Four motors sit round the elbow of a robot arm and need a hard cover against knocks. Datum: the elbow axis, which is y; x runs back, z up.

The cover closes on a flat face at x −90, with M6 threads at (y, z) = (−167, 270), (−167, 160), (−175, 66), (−175, −77), (118, 270) and (118, 170). Three motors, 84 mm square, reach from that face to x 80, centred at (−60, 149), (−54, 247) and (54, 247); their plugs and cables follow behind. The fourth, 104 mm square and turned by 17°, lies along y from 17 to −161, centred at x 81, z 8. Its seat runs on to y 44, where it has widened to 106 mm square. Behind their flanges all four motors are 2 mm smaller across, with at least 14 mm notched out of each corner.

A Ø250 ring round the elbow axis, from y 17 to 118, must stay free, and so must a lug below it, at x 36 to 86 and y 30 to 70, down to z −146. The lower arm swings past, and its nearest ledge is at y 129. The ledge ends 156 mm from the axis; further out, the arm's rubber dampers stand at y 131. Stay within 200 mm behind the axis.

The motors are sealed themselves. Splashes and hand knocks only; 1,500 a year.

The shape is deep and has many facets and hollows, so I sand-cast it in aluminium A356 with a 5.5 mm wall and paint it.

Two lobes follow the motors. The upper one has its near side at y −174 and its far side at 112, which leaves 17 mm to the lower arm. The lower lobe bulges to y −205. Its inner face is then 38 mm past the end of the fourth motor, which is room for cables. The back stays within about 183 mm of the axis. Both sides narrow away from a ridge at y −31, where the mould parts. An opening clears the Ø250 ring and the lug below it.

A sand casting can be out by about 2 mm, and the fourth motor's seat is cast too, so four places set the wall. The hollows round the ears' screws are 13 mm in radius: at 15, the wall would come within 1.3 mm of the third motor's flange, beside the upper ear. The hollow in the upper lobe's far top edge has its floor at y 90: at 88, it would leave 1.8 mm at the third motor's back end. The back of the lower lobe would come within 1.3 mm of the fourth motor's seat if it lay 3 mm further in. The lobe's far end is at y 54: at 52, it would leave 2.5 mm at the seat's far face. As drawn, the gaps are 3.3 mm at the flange, 3.6 mm at the back end, 4.2 mm beside the seat and 4.5 mm at its far face.

Only the seam face is milled and six 6.6 mm holes are drilled. The four near screws lie in scallops sunk into the side, with 6 mm of metal under their heads; they take an angle driver. The two far ones lie outside the wall, so they get 20 mm ears. These reach y 128: they pass outside the arm's ledge, and 3 mm from its dampers. Round ears don't draw from the sand, as each widens from 16 mm at the wall to 20 mm at its hole. Here their flanks run straight from the hole to the wall, 20 mm apart. The motors are sealed, so there is no gasket.

The part in CadQuery (millimetres):

```python
"""Elbow cover."""

import math
import cadquery as cq

CLEAR_6 = 6.6


def polar(radius, angle, at=(0, 0)):
    return at[0] + radius * math.cos(math.radians(angle)), at[1] + radius * math.sin(math.radians(angle))


def oblong(a0, a1, b0, b1, r=0):
    """Corners of a rectangle, each with its radius."""
    return [(a0, b0, r), (a1, b0, r), (a1, b1, r), (a0, b1, r)]


REDUCER_3_FLANGE = 250
MOTOR_3_FACE = 17
COVER_SEAM = -90
NEAR_SIDE, FAR_SIDE, EDGE = -174, 112, 21  # EDGE: width of the bevel round both sides
RIDGE = (NEAR_SIDE + FAR_SIDE) / 2
DECK_SIDE = -182
COVER_SIDE = [(-150, 62, 0), (148, 62, 0), (155, 70, 0), (155, 168, 0), (153, 187, 0), (111, 283, 45), (-20, 288, 600), (-150, 281, 0)]
COVER_EDGE = [(-150, 61, 0), (155, 61, 0), (180, 89, 0), (180, 177, 0), (178, 196, 0), (126, 314, 45), (-20, 315, 600), (-150, 308, 0)]
COVER_RIDGE = [(-150, 58, 0), (156, 58, 0), (183, 88, 0), (183, 178, 0), (181, 197, 0), (123, 329, 45), (-20, 329, 600), (-150, 320, 0)]
BULGE_ROWS = [(-205, -63, (120, -32), (137, 22), (119, 61), 143), (-197, -86, (116, -58), (144, 36), (122, 67), 148), (-183, -104, (114, -79), (156, 58), (126, 79), 157),
              (-168, -114, (115, -91), (161, 63), (130, 85), 163), (-145, -121, (113, -100), (162, 64), (131, 86), 164), (RIDGE, -125, (115, -104), (165, 65), (133, 89), 167),
              (54, -123, (113, -102), (163, 64), (132, 87), 165)]
BULGE_RAMP = [(-160, -150, 0), (-29, -210, 0), (200, -210, 0), (200, 150, 0), (-160, 150, 0)]  # seen from above
COVER_RECESS, COVER_RECESS_FLOORS = [(-78, 316, 3), (42, 312, 40), (76, 293, 30), (106, 291, 14), (109, 345, 3), (-78, 345, 3)], (-132, 90)
COVER_NOTCH, COVER_NOTCH_FLOOR = oblong(168, 210, 148, 174, 6), 54
COVER_WALL = 5.5
COVER_SCREWS = [*((NEAR_SIDE + 7, z) for z in (270, 160)), *((DECK_SIDE + 7, z) for z in (66, -77)), (118, 270), (118, 170)]
SCALLOP_ENDS = [-38, -51, -3, 5, -52, -52]
EAR_D, EAR_THICK = 20, 6


def spot(axis, point, height):
    """A point of a sketch that lies across the axis, at that height along it."""
    a, b = point[:2]
    return cq.Vector(*{"X": (height, a, b), "Y": (a, height, b), "Z": (a, b, height)}[axis])


def outline(axis, corners, height, inset=0):
    """A closed line through corners (a, b, radius) that run anticlockwise; inset moves all sides in, or each by its own amount."""
    n = len(corners)
    insets = inset if isinstance(inset, (list, tuple)) else [inset] * n
    sides = [(cq.Vector(*corners[(k + 1) % n][:2]) - cq.Vector(*corners[k][:2])).normalized() for k in range(n)]
    bends = []
    for k, (a, b, r) in enumerate(corners):
        u, v = sides[k - 1], sides[k]
        turn = math.atan2(u.cross(v).z, u.dot(v))
        tip = cq.Vector(a, b) + (v * insets[k - 1] - u * insets[k]) * (1 / math.sin(turn))
        r = r and max(r - math.copysign(1, turn) * min(insets[k - 1], insets[k]), min(r, 3))
        leg = r * math.tan(abs(turn) / 2)
        points = [tip - u * leg, tip + (v - u).normalized() * (math.hypot(r, leg) - r), tip + v * leg] if r else [tip]
        bends.append([spot(axis, (p.x, p.y), height) for p in points])
    edges = []
    for k, bend in enumerate(bends):
        if len(bend) > 1:
            edges.append(cq.Edge.makeThreePointArc(*bend))
        edges.append(cq.Edge.makeLine(bend[-1], bends[(k + 1) % n][0]))
    return cq.Wire.assembleEdges(edges)


def slab(axis, corners, start, end, inset=0):
    return cq.Solid.extrudeLinear(outline(axis, corners, start, inset), [], spot(axis, (0, 0), end - start))


def lofted(axis, *levels):
    """A loft through levels (outline, height, inset)."""
    return cq.Solid.makeLoft([outline(axis, *level) for level in levels], True)


def drafted(axis, corners, *levels):
    """A loft of one outline through levels (height, inset): draft and chamfers."""
    return lofted(axis, *((corners, *level) for level in levels))


def spun(axis, profile, at=(0, 0)):
    """A profile of (radius, height), revolved."""
    section = cq.Wire.makePolygon([spot(axis, polar(r, 37, at), h) for r, h in profile], close=True)
    return cq.Solid.revolve(section, [], 360, spot(axis, at, 0), spot(axis, at, 1))


def bulge_level(y, belly, low, facet, high, front):
    return [(-150, 0.86 * belly, 0), (-20, belly, 200), (*low, 16), (*facet, 12), (*high, 22), (-150, front, 0)], y


def scallop(at, end, mouth, wall):
    """The trough in which a near screw of the cover lies; it runs out backward at end."""
    (y, z), start = at, -170 if wall else COVER_SEAM + EAR_THICK

    def trough(half, x, tip):
        return [(start, z - half, 0), (x - tip, z - half, 2 * tip), (x, z - half / 2, 4), (x, z + half / 2, 4), (x - tip, z + half, 2 * tip), (start, z + half, 0)]

    return lofted("Y", (trough(14.5, end, 0.4 * (end - COVER_SEAM - EAR_THICK)), mouth - 1, -wall), (trough(12, -55, 8), y + 3 + wall / 2, -wall), (trough(7.5, -60, 4), y + 7 + wall, -wall / 2))


def cover_body(wall):
    """The elbow cover's outside or, with its wall, the room in it."""
    mitre, face = 0.4 * wall, BULGE_ROWS[0][0]
    first, *middle, last = (bulge_level(*row) for row in BULGE_ROWS)
    bulge = lofted("Y", (first[0], face + wall, (0.2 * wall, 0.2 * wall, wall, mitre, mitre, 0)), *((corners, y + mitre, wall) for corners, y in middle), (last[0], last[1] - wall, wall))
    side = (wall, wall, *[mitre] * 6)
    shell = lofted("Y", (COVER_SIDE, NEAR_SIDE + wall, side), (COVER_EDGE, NEAR_SIDE + EDGE + mitre, wall), (COVER_RIDGE, RIDGE, wall),
                   (COVER_EDGE, FAR_SIDE - EDGE - mitre, wall), (COVER_SIDE, FAR_SIDE - wall, side))
    body = cq.Workplane(obj=bulge).intersect(cq.Workplane(obj=slab("Z", BULGE_RAMP, -200, 400, (wall, 0, 0, 0, 0)))).union(cq.Workplane(obj=shell))
    for corners, floor, out in ((COVER_RECESS, COVER_RECESS_FLOORS[0], -1), (COVER_RECESS, COVER_RECESS_FLOORS[1], 1), (COVER_NOTCH, COVER_NOTCH_FLOOR, 1)):
        body = body.cut(cq.Workplane(obj=drafted("Y", corners, (floor - out * wall, -wall), (floor + out * 60, -wall - 1.5))))
    scallops = [scallop(at, end, mouth, wall) for at, end, mouth in zip(COVER_SCREWS, SCALLOP_ENDS, (NEAR_SIDE, NEAR_SIDE, face, face))]
    body = body.cut(cq.Workplane().newObject(scallops))
    for at, end in zip(COVER_SCREWS[4:], SCALLOP_ENDS[4:]):
        r, start = 13 + wall, -170 if wall else COVER_SEAM + EAR_THICK - 1
        body = body.cut(cq.Workplane(obj=spun("X", [(0, start), (r, start), (r, end - 14), (r - 4, end + 4 + wall / 2), (r - 12, end + 16 + wall), (0, end + 16 + wall)], at)))
    return body.cut(cq.Workplane(obj=slab("X", oblong(-300, 300, -300, 450), -200, COVER_SEAM - (35 if wall else 0))))


def elbow_cover_skin():
    r = EAR_D / 2
    cover = cover_body(0)
    for y, z in COVER_SCREWS[4:]:
        ear = slab("X", oblong(y - EAR_D, y + r, z - r, z + r, r - 0.1), COVER_SEAM, COVER_SEAM + EAR_THICK)  # straight from hole to wall, to draw from the sand
        cover = cover.union(cq.Workplane(obj=ear))
    return cover


def elbow_cover_room():
    r = REDUCER_3_FLANGE / 2 + 4.5
    opening = slab("Y", [(COVER_SEAM - 35, -160, 0), (99, -160, 0), (99, -88, 20), (123, -44, 30), (r - 1, -12, 30), (r - 1, r, r - 4), (COVER_SEAM - 35, r, 0)], MOTOR_3_FACE - 6, 150)  # opening for the ring round the elbow axis and the lug below it
    return cover_body(COVER_WALL).union(cq.Workplane(obj=opening))


def make_elbow_cover():
    screw_holes = cq.Workplane("YZ", origin=(COVER_SEAM, 0, 0)).pushPoints(COVER_SCREWS).circle(CLEAR_6 / 2).extrude(EAR_THICK + 1)
    return elbow_cover_skin().cut(elbow_cover_room(), clean=False).cut(screw_holes, clean=False)


result = make_elbow_cover()
```
